A motor shaft enters a wet wafer bowl at 2,000 rpm. It slopes 10° down from the bowl to the motor. This fixed ring must keep water from the motor's bearing without rubbing. Lengths run from the motor's front face, toward the bowl.

- The shaft's hub is 50 mm in diameter down to 1.5 mm, then 38 mm as far as the bearing. Its flange begins at 30 mm.
- The bearing's outer ring lies at −3 mm in a 62 mm bore. Its inner ring, 40 mm across, turns. A spring in the motor presses the outer ring toward the bowl with 250 N, and this part must stop it.
- The motor takes four M5 screws on a 104 mm circle. A rubber mount round its nose, 116 mm inside, must not creep forward.
- A rubber grommet in the bowl's back, between 16 and 21 mm, needs a 68 mm round seat and may shift 2 mm.
- Nitrogen, 16 l/min, arrives from above through an M5 fitting.
- Water that gets in at standstill must run out below.
- Deionized water touches it. 120 a year.

A lip seal would rub at 209 × 0.025 = 5 m/s, so the ring seals with a narrow gap and gas. Its 50.6 mm bore leaves 0.3 mm round the hub. Nitrogen enters a groove in the bore and flows out along the hub.

So small a gap must be concentric. A spigot therefore enters the bearing's own 62 mm bore and rests on the outer ring, which it holds against the spring. Its face is relieved by 0.5 mm further in, or it would touch the turning inner ring.

At standstill, water drips off the end of the 50 mm neck into a 57 mm gutter and leaves by a 2 mm weep hole. Behind it, a dam with 0.3 mm clearance guards the bearing. A flat cut below shortens the weep hole from 37.5 to 19.5 mm.

The 68 mm nose carries the grommet and ends 4 mm short of the hub's flange. The 132 mm flange keeps the rubber mount in place. The ring is turned from 316L, nose and bore in one set-up that is trued to the finished spigot within 0.05 mm, and electropolished.

The model, in CadQuery:

```python
"""Seal collar. Water that passes the standing hub drips off its neck into a gutter and leaves by the weep hole; a dam guards the bearing.

Z0 is the end of the nose. Z points into the bowl and Y up; the motor's front face is at Z = -26.
"""

import cadquery as cq

NIPPLE_TAP = 8
BEARING = (30, 62, 16)  # 6206-2RZ, whose seals don't rub
COLLAR_NOSE = 14
COLLAR_T = 12
COLLAR_FLAT = 65
BEARING_INSET = 3
CAP_CIRCLE = 104
M5_CBORE = (9.5, 5.5)
HUB_NECK_D = 50
SPACER_D = 38
COLLAR_NOSE_D = 68
COLLAR_D = 132
SPIGOT_PLAY = 0.02
CLEAR = {3: 3.4, 4: 4.5, 5: 5.5, 6: 6.6, 8: 9}


def half_section(points):
    """The section of a turned piece, as (radius, depth below its face)."""
    return cq.Workplane("XZ").polyline([(r, -depth) for r, depth in points]).close()


def corners(x0, x1, y0, y1):
    return [(x0, y0), (x1, y0), (x1, y1), (x0, y1)]


def centred(width, height, x=0, y=0):
    return corners(x - width / 2, x + width / 2, y - height / 2, y + height / 2)


SEAT_R = BEARING[1] / 2
NECK_R = HUB_NECK_D / 2
COLLAR_BACK, COLLAR_BORE_R, PURGE_DEPTH, PURGE_GROOVE = COLLAR_NOSE + COLLAR_T, NECK_R + 0.3, COLLAR_NOSE + 4.5, (3, 1.5)
COLLAR_LENGTH = COLLAR_BACK + BEARING_INSET
COLLAR_FRONT = [(COLLAR_NOSE_D / 2 - 1, 0), (COLLAR_NOSE_D / 2, 2.5), (COLLAR_NOSE_D / 2, COLLAR_NOSE)]
COLLAR_REAR = [(SEAT_R - SPIGOT_PLAY, COLLAR_LENGTH), (SEAT_R - SPIGOT_PLAY, COLLAR_BACK), (COLLAR_D / 2, COLLAR_BACK), (COLLAR_D / 2, COLLAR_NOSE)]
GUTTER_R, GUTTER, DAM_R, WEEP_D, WEEP_FLAT = 28.5, (22.5, 26.5), SPACER_D / 2 + 0.3, 2, 48
COLLAR_RELIEF = [(COLLAR_BORE_R, COLLAR_LENGTH), (COLLAR_BORE_R, COLLAR_LENGTH - 0.5), (DAM_R, COLLAR_LENGTH - 0.5)]
COLLAR_INSIDE = [(DAM_R, GUTTER[1]), (COLLAR_BORE_R, GUTTER[1]), (COLLAR_BORE_R, 0)]
WEEP_PORT = cq.Workplane("XZ", origin=(0, -WEEP_FLAT, -GUTTER[0] - 1.5))
PURGE_PORT, PURGE_WAY = cq.Workplane("ZX", origin=(0, COLLAR_FLAT, -PURGE_DEPTH)), (4.2, 42)

AXIS = (0, 0, 0), (0, 1, 0)
gutter = half_section(corners(NECK_R, GUTTER_R, *GUTTER)).revolve(360, *AXIS)
purge_groove = half_section(centred(2 * PURGE_GROOVE[1], PURGE_GROOVE[0], COLLAR_BORE_R, PURGE_DEPTH)).revolve(360, *AXIS)
flats = cq.Workplane("XY").box(2 * COLLAR_D, COLLAR_FLAT + WEEP_FLAT, 2 * COLLAR_D).translate((0, (COLLAR_FLAT - WEEP_FLAT) / 2, 0))

collar = (
    half_section(COLLAR_FRONT + COLLAR_REAR[::-1] + COLLAR_RELIEF + COLLAR_INSIDE)
    .revolve(360, *AXIS)
    .cut(gutter)
    .cut(purge_groove)
    .copyWorkplane(cq.Workplane("XY", origin=(0, 0, -COLLAR_NOSE)))
    .polarArray(CAP_CIRCLE / 2, 45, 360, 4)
    .cboreHole(CLEAR[5], *M5_CBORE, depth=COLLAR_T)
    .intersect(flats)
    .cut(PURGE_PORT.circle(5 / 2).extrude(-NIPPLE_TAP))
    .cut(PURGE_PORT.circle(PURGE_WAY[0] / 2).extrude(-PURGE_WAY[1]))
    .cut(WEEP_PORT.circle(WEEP_D / 2).extrude(-(WEEP_FLAT - COLLAR_BORE_R)))
)

result = collar
```
